- Running surface of a free wheel on a pool cleaner. It must roll on wet tiles and vinyl liners without scratching them, and not slide sideways when the cleaner runs in an arc.
- Rim: ASA, 92.8 mm across at the inner face, widening to 93.8 mm at 28.3 mm, then a lip of 94.6 mm out to 30 mm.
- The axle must stand 51 mm above the floor.
- Load: about 1 N under water, and 27 N when set down full beside the pool.
- Must stay on the rim for life; nobody will refit it.
- Chlorine, sun, sand. 60,000 a year.

A separate rubber ring would need stretching on, and could creep off so shallow a rim. I mould TPE straight round the hub instead; it takes the rim's shape, with no fitting work. The lip keeps it from sliding off outward, but toward the inner face the rim only gets smaller, and there nothing but the bond holds it. So the TPE must be a grade made to bond to ASA; one meant for polypropylene would work loose.

The axle's height sets 102 mm across, which leaves a little over 4 mm of soft material on the rim. The crown is slightly domed and falls 2.2 mm at the shoulders, so no sharp edge touches a liner.

Under water the wheel is hardly pressed down, so a film of water or slime must have a way out. Thirty cross grooves, 1.2 mm deep and about 2 mm wide, come every 10.7 mm round the tread. Each widens to about 5 mm at both shoulders, where it drains. They narrow toward the crown, where the mould parts, so both halves pull off along the axis without slides.

CAD program (CadQuery, mm):

```python
"""Tyre."""

import math
import cadquery as cq

DRAFT = 1.0
WHEEL_R = 51
WHEEL_W = 30
RIM_R = 47.3
RIM_SEAT_R = 46.4
RIM_LIP = 1.7
GROOVES = 30
TREAD = 1.2
NOTCH = (5.6, 6)


def tan(angle):
    return math.tan(math.radians(angle))


def rim_radius(z):
    return RIM_SEAT_R + z * tan(DRAFT)


lip, mid = WHEEL_W - RIM_LIP, WHEEL_W / 2
bore = [(RIM_R, WHEEL_W - 0.3), (RIM_R, lip), (rim_radius(lip), lip), (rim_radius(0), 0)]


def crown(r):
    return [
        (r - 2.2, 0),
        (r - 0.9, 1.5),
        (r - 0.3, 5),
        (r, mid),
        (r - 0.3, WHEEL_W - 5),
        (r - 0.9, WHEEL_W - 2),
        (r - 2.2, WHEEL_W - 0.3),
    ]


def ring(r):
    start, *rest = crown(r)
    return (
        cq.Workplane("XZ")
        .moveTo(*start)
        .spline(rest, includeCurrent=True)
        .polyline(bore, includeCurrent=True)
        .close()
        .revolve(360, (0, 0), (0, 1))
    )


edge = [
    (NOTCH[0] / 2, -1),
    (1.1, NOTCH[1]),
    (0.9, mid),
    (1.1, WHEEL_W - NOTCH[1]),
    (NOTCH[0] / 2, WHEEL_W + 1),
]
groove = (
    cq.Workplane("YZ")
    .workplane(offset=RIM_SEAT_R - 2)
    .polyline(edge + [(-y, z) for y, z in edge[::-1]])
    .close()
    .extrude(10)
)
grooves = (
    cq.Workplane("XY")
    .polarArray(0, 3, 360, GROOVES)
    .eachpoint(lambda loc: groove.val().moved(loc))
)

tyre = ring(WHEEL_R).cut(grooves).union(ring(WHEEL_R - TREAD))

result = tyre
```
